- Encloses the front half of a pocket folding camera and carries outside fittings. It meets knocks, dust and sun.
- Datum: the lens axis where it crosses the seam plane between front and back.
- Cast body inside: 76.7 mm wide, 119.7 tall, reaching 14.85 forward. Its front is flat for 40 mm above and below the axis, then curves back at 31.35 radius to flat ends. The edges round both its sides have 1.1 mm chamfers.
- A folding front, 72.6 mm wide, closes into the front face from 32.6 below to 29.5 above the axis.
- Round bosses, 17.4 mm across, stand on both sides at the seam, 44 above and below.
- Release button, 3 mm: far side, 11.3 forward, 26.7 up. It pushes a catch bar, 1.5 × 0.8 mm, that runs across the body; pressed 2 mm, the bar's end comes 39.6 from the middle on the near side.
- M1.6 screws: both sides, 10.8 forward, 28.3 down; far side, 6 forward, 4.5 up and down; top end, 2.4 forward, 20 either side of the middle.
- The back shell meets it with a 0.6 mm gap. One leaf of the back's hinge, 40 mm long, is spot-welded under the bottom end, from the seam to 5.5 forward.
- 20,000 a year.

The shell has to follow the casting closely, stay thin and survive a pocket. At this volume a drawing die pays, so it is drawn from 0.5 mm DC01 steel, trimmed, pierced, spot-welded to its hinge leaf and only then painted black.

Outside it measures 121 × 78 mm and is 15.2 mm deep from its seam edge. That leaves 0.15 mm beside the casting on each side. The long edges have a 2.3 mm outer radius, 4.6 thicknesses, which the sheet can follow without tearing. The four corners where the sides meet the ends have the same 2.3 mm; the edges across the ends, where these turn into the curved front, have 4 mm.

The casting's 1.1 mm chamfer sets the sheet's thickness. In 0.6 mm sheet, with only 0.05 mm beside the casting, the chamfer's corners would reach 0.07 mm into the 1.8 mm inside radius. In 0.5 mm sheet they lie 1.65 and 0.55 mm from the radius's centre, so 1.74 mm out, and clear it by 0.06 mm. The folding front's hinge pins, which end flush with the casting's sides close to this edge, clear it too. An outside 0.1 mm larger all round would give the same room, but it would make a step against the back shell and lower the back's hinge.

The price is stiffness, 42% less than in 0.6 mm sheet, and a hard knock dents the shell sooner. Over the film spools about 25 mm of it has no casting behind. Taken as a flat plate resting freely on its edges, it gives 0.185 × 50 × 25² / (210,000 × 0.5³) = 0.22 mm under a 50 N thumb; the spools lie 2 mm behind it. The 1 mm felt strips that keep light out behind the sheet are squeezed by 0.1 mm, where 0.6 mm sheet would squeeze them by 0.2, so their designer is asked for felt 0.1 mm thicker.

The front opening is 73.4 × 65 mm, giving the folding front 0.4 mm at each side and 0.5 mm at the top. Half-round notches of 8.9 mm radius clear the bosses by 0.2 mm.

Holes are pierced after drawing so that they stay round and in place: 1.8 mm for the M1.6 screws and 4 mm for the button. A second 4 mm hole lies opposite on the near side, where the end of the catch bar comes 0.6 mm out of the shell when the button is pressed.

The part in CadQuery (millimetres):

```python
"""Front shell."""

import cadquery as cq

LENGTH, DEPTH = 121, 31
WIDTH = 78  # takes a 120 spool
SKIN = 0.5  # leaves 0.15 beside the casting
SEAM = 0.6
STRAIGHT, END_ARC, END_R, EDGE_R = 40, 32, 4, 2.3  # edges 1.8 inside, to clear the casting's chamfer
SIDE_Y = WIDTH / 2
WELL_TOP = 30
WELL_BOTTOM = -35
SPOOL_Z, BOSS_D = 44, 17.4
TAKE_UP = (0, -SPOOL_Z)
SUPPLY = (0, SPOOL_Z)
SHELL_SCREW, CATCH, CATCH_HOLE_D = (-10.8, -28.3), (-11.3, 26.7), 4
LATCH_POSTS = [(-2.4, -20), (-2.4, 20)]
SCREW_HOLE = 1.8
FINDER_SCREWS = [(-6, -4.5), (-6, 4.5)]


def cross_pins(diameter, *centres):
    """Round cutters through both sides."""
    return cq.Workplane("XZ").pushPoints(centres).circle(diameter / 2).extrude(WIDTH, both=True)


def hull(inset):
    half_width = SIDE_Y - inset
    end_r = END_ARC - inset
    solid = cq.Workplane("XZ").rect(2 * DEPTH, LENGTH - 2 * inset).extrude(half_width, both=True)
    for x in (END_ARC - DEPTH / 2, DEPTH / 2 - END_ARC):
        solid = solid.intersect(
            cq.Workplane("XZ")
            .center(x, 0)
            .slot2D(2 * STRAIGHT + 2 * end_r, 2 * end_r, 90)
            .extrude(WIDTH, both=True)
        )
    return (
        solid.faces("<Z or >Z").edges("|Y").fillet(END_R - inset)
        .faces("<Y or >Y").edges().fillet(EDGE_R - inset)
    )


# The drawn shell on one side of the seam, notched round the spool fittings.
shell = (
    hull(0)
    .cut(hull(SKIN))
    .cut(cq.Workplane("YZ").workplane(offset=-SEAM / 2).rect(2 * WIDTH, 2 * LENGTH).extrude(DEPTH))
    .cut(cross_pins(BOSS_D + 0.4, TAKE_UP, SUPPLY))
)

well = cq.Workplane("XY").box(4, 2 * (SIDE_Y - EDGE_R), WELL_TOP - WELL_BOTTOM).translate(
    (-DEPTH / 2, 0, (WELL_TOP + WELL_BOTTOM) / 2)
)
latch_holes = (
    cq.Workplane("XY")
    .workplane(offset=SPOOL_Z)
    .pushPoints(LATCH_POSTS)
    .circle(SCREW_HOLE / 2)
    .extrude(LENGTH - SPOOL_Z)
)
finder_holes = cq.Workplane("XZ").pushPoints(FINDER_SCREWS).circle(SCREW_HOLE / 2).extrude(-WIDTH)

result = (
    shell.cut(well)
    .cut(cross_pins(CATCH_HOLE_D, CATCH))
    .cut(cross_pins(SCREW_HOLE, SHELL_SCREW))
    .cut(latch_holes)
    .cut(finder_holes)
)
```
